Pressed on a coreless motor's shaft, this small gear drives a servo's wheel at up to 70,000 rpm on 3.7 V, with 0.08 N·mm at stall. From the shaft's free end as datum, the 0.6 mm shaft has a short knurl, 0.69 over its crests, from 0.7 to 1.3 mm, and the motor's nose begins at 2.1 mm. The wheel has 33 teeth of module 0.2, 20° pressure angle and -0.4 profile shift, already thinned for backlash; it lies 4.2 mm away, its teeth span 0.5 to 1.5 mm, it arrives along the axis from the free end, and the required reduction is 33 to 9. The order is for 100,000 a year.

Nine teeth at module 0.2 follow from the ratio. Unshifted, any 20° gear below 17 teeth is undercut; the +0.4 shift that matches the wheel removes most of that and thickens the roots. The pinion is then 2.36 mm across.

PA6 is enough, as a tooth carries 0.08 / 0.9 = 0.09 N, and moulding forms the teeth and bore together. Between the 0.59 mm bore and the tooth roots 0.39 mm of nylon remains, so the knurl can bite without reaching them.

The width is 1.7 mm. With its face flush with the shaft's end, it overlaps the wheel by 0.5 mm outside and 0.2 inside, so small end movements don't uncover teeth, and it stays 0.4 mm off the motor's nose.

The two ends differ. Tooth ends are chamfered on the free side, where the wheel slides in; the bore is opened to 0.8 mm on the motor side, where the shaft enters.

The part in FreeCAD (millimetres):

```python
"""Pinion."""

import FreeCAD as App
import Part
from FreeCAD import Vector
from math import acos, cos, pi, radians, sin, tan


LEAD_IN = 0.1
MODULE, PRESSURE_ANGLE = 0.2, 20
PINION_TEETH = 9
SHIFT, DEDENDUM, ROOT_ROUND = 0.4, 1.45, 0.07  # shift and dedendum in modules
PINION_W = 1.7
TOOTH_LEAD_IN = 0.15  # on the tooth ends that slide into mesh
PRESS = 0.01
SHAFT_D = 0.6


def tip_r(teeth, shift):
    return MODULE * (teeth / 2 + 1 + shift)


def tooth_lead_in(teeth, shift, z, way):
    """The ring that a chamfer takes off the tooth ends in the face at z; the teeth lie that way from it."""
    r = tip_r(teeth, shift)
    inner = Vector(r - TOOTH_LEAD_IN, 0, z)
    outer = Vector(r + TOOTH_LEAD_IN, 0, z)
    top = Vector(r + TOOTH_LEAD_IN, 0, z + way * 2 * TOOTH_LEAD_IN)
    profile = Part.Face(Part.makePolygon([inner, outer, top, inner]))
    ring = profile.revolve(Vector(0, 0, 0), Vector(0, 0, 1), 360)
    # the seam goes in the gap between two teeth
    return ring.rotated(Vector(0, 0, 0), Vector(0, 0, 1), 180 / teeth)


def tooth_outline(teeth, shift, thinning=0):
    """Involute teeth, with one tooth on +x."""
    pitch_r, outside_r = MODULE * teeth / 2, tip_r(teeth, shift)
    base_r, root_r = pitch_r * cos(radians(PRESSURE_ANGLE)), pitch_r - MODULE * (DEDENDUM - shift)
    thickness = MODULE * (pi / 2 + 2 * shift * tan(radians(PRESSURE_ANGLE))) - thinning
    involute = lambda r: tan(acos(min(base_r / r, 1))) - acos(min(base_r / r, 1))
    half = lambda r: thickness / (2 * pitch_r) + involute(pitch_r) - involute(r)
    at = lambda r, a: Vector(r * cos(a), r * sin(a), 0)
    foot_r = root_r + ROOT_ROUND
    radii = [foot_r + (outside_r - foot_r) * k / 4 for k in range(5)]
    edges = []
    for k in range(teeth):
        a, step = 2 * pi * k / teeth, 2 * pi / teeth
        rise_points = [at(r, a - half(r)) for r in radii]
        fall_points = [at(r, a + half(r)) for r in reversed(radii)]
        rise = Part.BSplineCurve()
        rise.interpolate(rise_points)
        fall = Part.BSplineCurve()
        fall.interpolate(fall_points)
        tip = Part.Arc(rise_points[-1], at(outside_r, a), fall_points[0])
        root = Part.Arc(fall_points[-1], at(root_r, a + step / 2), at(foot_r, a + step - half(foot_r)))
        edges += [curve.toShape() for curve in (rise, tip, fall, root)]
    return Part.Face(Part.Wire(edges))


pinion = tooth_outline(PINION_TEETH, SHIFT).extrude(Vector(0, 0, PINION_W))
pinion = pinion.cut(tooth_lead_in(PINION_TEETH, SHIFT, 0, 1))

hole_r, sink_r = (SHAFT_D - PRESS) / 2, SHAFT_D / 2 + LEAD_IN
sink_depth = sink_r - hole_r  # 90 degree countersink
pinion = pinion.cut(Part.makeCylinder(hole_r, PINION_W))
pinion = pinion.cut(Part.makeCone(hole_r, sink_r, sink_depth, Vector(0, 0, PINION_W - sink_depth)))

result = pinion
Part.show(result)
```
